Eleven rollers make up the deck of an automatic cart, and this part holds one end of them all. Datum: the middle roller's axis; x along the load's path, z up, in mm.

- Rollers: fixed axles at 100 pitch, each with an M10 thread in its end and a 20 mm collar that bears on this part.
- The load slides over at z 30 and must not touch it.
- Two posts with M8 slots stand outside it at x ±440, with a cross rail between them whose M8 slot is at z -70.
- Three ties to the opposite side end here, M8 threads at x -365, 0 and 365, z -115.
- A guard sheet lies on its outer face above z -16, on M6 screws at x ±150, ±350 and ±450, z 9.
- Fixed conveyors may begin 600 from the middle.
- Load: half of 100 kg and of 48 kg of rollers, 726 N; up to 330 N on one axle end.
- One per cart, 60 carts a year.

A flat sheet can do all of this, because every neighbour meets one of its two faces. It is laser-cut from 3 mm S235 and powder coated. One cut places all eleven axle holes, so the rollers lie level and parallel without adjustment, to within the bolts' 0.5 mm of play.

Strength in its own plane is ample. At 185 mm high, 726 N spread over the 880 mm between posts gives 80 N m and about 5 MPa. An axle end with 330 N presses on a 10 mm bolt and 3 mm of sheet with 11 MPa. Out of plane the sheet is weak, but posts, rail and ties hold it at seven points.

The upper edge stops at z 25, 5 mm under the load. The sheet runs to 535 mm each side, past the last rollers at 500 mm, and down to z -160, below the ties and the post screws.

Holes are 11 mm for the axles, 9 mm for M8 and 6.6 mm for the guard.

CAD program (CadQuery, mm):

```python
"""Rear conveyor frame, drawn lying flat about the middle roller's axis: y here is the brief's z, and the face toward the rollers lies on z = 0."""

import cadquery as cq

GAUGE_11 = 3.04
PLATE_6 = 6.35
CLEAR = {3: 3.4, 4: 4.5, 5: 5.5, 6: 6.6, 8: 9, 10: 11}
CELL, HALF = 40, 20
CASTER_HIGH = 128
FRAME_LOW = CASTER_HIGH + PLATE_6
FRAME_TOP = FRAME_LOW + CELL
POST_X = 440
POST_LONG = 536
POST_TOP = FRAME_TOP + POST_LONG
DECK_RAIL_Z = POST_TOP - HALF
ROLLERS = 11
ROLLER_PITCH = 100
ROLLER_X = [(k - ROLLERS // 2) * ROLLER_PITCH for k in range(ROLLERS)]
ROLLER_Z = POST_TOP + 50
DECK_HALF = 535
FRAME_UP, FRAME_KNEE, FRAME_DOWN, FRAME_FOOT = 25, -60, -160, 480  # heights from the roller axes; the lower edge's half width
GUARD_SCREWS = [(s * x, 9) for s in (-1, 1) for x in (150, 350, 450)]
RAIL_SCREWS = [(s * 240, DECK_RAIL_Z - ROLLER_Z) for s in (-1, 1)]
POST_SCREWS = [(s * POST_X, -130) for s in (-1, 1)]
TIES = [(x, -115) for x in (-365, 0, 365)]

side = [(FRAME_FOOT, FRAME_DOWN), (DECK_HALF, FRAME_KNEE), (DECK_HALF, FRAME_UP)]

frame = (
    cq.Workplane("XY")
    .polyline(side + [(-x, z) for x, z in side[::-1]])
    .close()
    .extrude(GAUGE_11)
    .edges("|Z")
    .fillet(3)
    .faces(">Z")
    .workplane(origin=(0, 0, 0))
    .pushPoints([(x, 0) for x in ROLLER_X])
    .hole(CLEAR[10])
    .pushPoints(RAIL_SCREWS + POST_SCREWS + TIES)
    .hole(CLEAR[8])
    .pushPoints(GUARD_SCREWS)
    .hole(CLEAR[6])
)

result = frame
```
